The collar screws onto a pump's nose by hand. It holds a rubber chuck in place and steadies the pipette below it.

Depths are from the barrel's shoulder, where the nose begins.

- Nose: thread 20 x 1.5 mm, 14 mm long; the barrel above is 24.2 mm across.
- Chuck: a flange 18 mm across and 3 mm thick lies against the nose's end and must be clamped airtight. A 15 mm tube runs on down to 36.5 mm, and swells to 15.7 mm in use.
- Pipette: stem 8 mm across, pushed up through the collar into the chuck; when seated, the stem widens at 52.5 mm. Some stems are only 6 mm. Steadying them should add no more than a few newtons to the push.
- Unscrewed for rinsing, with wet gloves.
- Steam at 121 °C, ethanol.
- 100,000 a year.

Clamping comes first. A ledge with a 16.2 mm hole catches the flange and squeezes it by 0.6 mm of its 3 mm. The collar's top then still stands 0.25 mm off the shoulder, so the clamping force goes into the rubber.

The sleeve is 48.25 mm long, which leaves 4 mm to the widening pipette. In its mouth a funnel is slotted into six fingers that close to 5.8 mm, so they touch stems of 6 to 8 mm. An 8 mm stem spreads each tip by 1.1 mm. The fingers thin from 0.7 to 0.4 mm toward the tip, to bend softly, and end 0.6 mm short of the chuck, or about 0.1 mm when spread.

Outside, 24 ribs give wet gloves a hold on a sleeve that tapers toward the mouth.

Polypropylene springs back and bears steam. It is injection moulded. The cavity forms the slots, so the core is round all over and can unscrew from the thread.

CAD program (FreeCAD, mm):

```python
"""Collar. Its heights are from its mouth, 48.5 mm below the barrel's shoulder; the thread is at the top."""

import math

import FreeCAD as App
import Part
from FreeCAD import Vector

PLAY = 0.25  # running clearance between mouldings
PIPETTE_L = 55  # a length of pipette, PIPETTE_ENTRY of it inside the collar before it is pushed home into the chuck; COLLAR_Z, SHOULDER_Z and CHUCK_Z are heights from its lower end
PIPETTE_ENTRY = 8.6
COLLAR_Z = PIPETTE_L - PIPETTE_ENTRY
SHOULDER_Z = COLLAR_Z + 48.5
NOSE_D = 20
NOSE_L = 14
NOSE_LEAD = 0.6
FLANGE_H = 3
FLANGE_SQUEEZE = 0.6
CHUCK_Z = SHOULDER_Z - NOSE_L
COLLAR_L, BAND_D, BAND_H, NOSING_D, NOSING_R = SHOULDER_Z - COLLAR_Z - PLAY, 25.4, 1.4, 20.4, 1.4
COLLAR_ROWS = [(0, 19.6), (12, 21.5), (24, 23.4), (35, 24.7), (COLLAR_L - BAND_H, 25.2)]  # height, size over the ribs
RIBS, RIB_H, RIB_SHARE = 24, 0.6, 0.11  # a rib's diameter is this share of the collar's
LEDGE_Z, LEDGE_D, MOUTH_D = CHUCK_Z - COLLAR_Z - FLANGE_H + FLANGE_SQUEEZE, 16.2, 15.6
FINGERS, FINGER_SPAN, FINGER_BORE, FINGER_TIP = 6, 30, 5.8, 0.3  # a sprung funnel that bears on stems of 6 to 8
FINGER_ROOT_D, FINGER_ROOT_Z, FINGER_Z = 14.4, 3.2, 11.4
ORIGIN, Z_AXIS = Vector(0, 0, 0), Vector(0, 0, 1)


def turned(*points):
    """The solid that an outline of (radius, height) sweeps about z."""
    outline = Part.makePolygon([Vector(r, 0, z) for r, z in points + points[:1]])
    solid = Part.Face(outline).revolve(ORIGIN, Z_AXIS, 360)
    # the seam lies in a slot, so that it doesn't split a finger
    return solid.rotated(ORIGIN, Z_AXIS, 180 / FINGERS)


def collar_room():
    """The backs of the fingers, the room round the chuck, the ledge that clamps its flange, and the thread."""
    return turned((0, FINGER_Z), (FINGER_BORE / 2 + FINGER_TIP, FINGER_Z), (FINGER_ROOT_D / 2, FINGER_ROOT_Z), (MOUTH_D / 2, FINGER_ROOT_Z),
                  (LEDGE_D / 2, LEDGE_Z), (NOSE_D / 2, LEDGE_Z), (NOSE_D / 2, COLLAR_L - NOSE_LEAD), (NOSE_D / 2 + NOSE_LEAD, COLLAR_L), (0, COLLAR_L))


def ribbed_outline(z, d):
    """A circle with round ribs, d over the ribs, at height z."""
    core = d / 2 - RIB_H
    rib = d / 2 * RIB_SHARE
    centre = d / 2 - rib
    # half the angle that a rib takes up on the core
    half = math.acos((centre ** 2 + core ** 2 - rib ** 2) / (2 * centre * core))
    pitch = 2 * math.pi / RIBS

    def at(r, angle):
        return Vector(r * math.cos(angle), r * math.sin(angle), z)

    edges = []
    for i in range(RIBS):
        a = (i + 0.5) * pitch
        start, end, following = at(core, a - half), at(core, a + half), at(core, a + pitch - half)
        edges.append(Part.Arc(start, at(d / 2, a), end).toShape())
        edges.append(Part.Arc(end, at(core, a + pitch / 2), following).toShape())
    return Part.Wire(edges)


# ribbed sleeve under a plain band, rounded off at the mouth
collar = Part.makeLoft([ribbed_outline(z, d) for z, d in COLLAR_ROWS], True, False, False, 8)
collar = collar.fuse(Part.makeCylinder(BAND_D / 2, BAND_H, Vector(0, 0, COLLAR_L - BAND_H)))

nosing_x = NOSING_D / 2 - NOSING_R
nosing_mid = NOSING_R * math.sqrt(0.5)
corners = Part.makePolygon([
    Vector(nosing_x, 0, 0),
    Vector(nosing_x, 0, -NOSING_R),
    Vector(nosing_x + 2 * NOSING_R, 0, -NOSING_R),
    Vector(nosing_x + 2 * NOSING_R, 0, NOSING_R),
    Vector(nosing_x + NOSING_R, 0, NOSING_R),
])
rounding = Part.Arc(
    Vector(nosing_x + NOSING_R, 0, NOSING_R),
    Vector(nosing_x + nosing_mid, 0, NOSING_R - nosing_mid),
    Vector(nosing_x, 0, 0),
).toShape()
nosing = Part.Face(Part.Wire(corners.Edges + [rounding]))
collar = collar.cut(nosing.revolve(ORIGIN, Z_AXIS, 360))
collar = collar.cut(collar_room())

# the funnel at the mouth, slotted into steadying fingers
collar = collar.cut(turned((0, 0), (MOUTH_D / 2, 0), (FINGER_BORE / 2, FINGER_Z - FINGER_TIP), (FINGER_BORE / 2, FINGER_Z), (0, FINGER_Z)))
slot = 360 / FINGERS - FINGER_SPAN
for i in range(FINGERS):
    wedge = Part.makeCylinder(FINGER_ROOT_D / 2, FINGER_Z, ORIGIN, Z_AXIS, slot)
    collar = collar.cut(wedge.rotated(ORIGIN, Z_AXIS, FINGER_SPAN / 2 + i * 360 / FINGERS))

result = collar
Part.show(result)
```
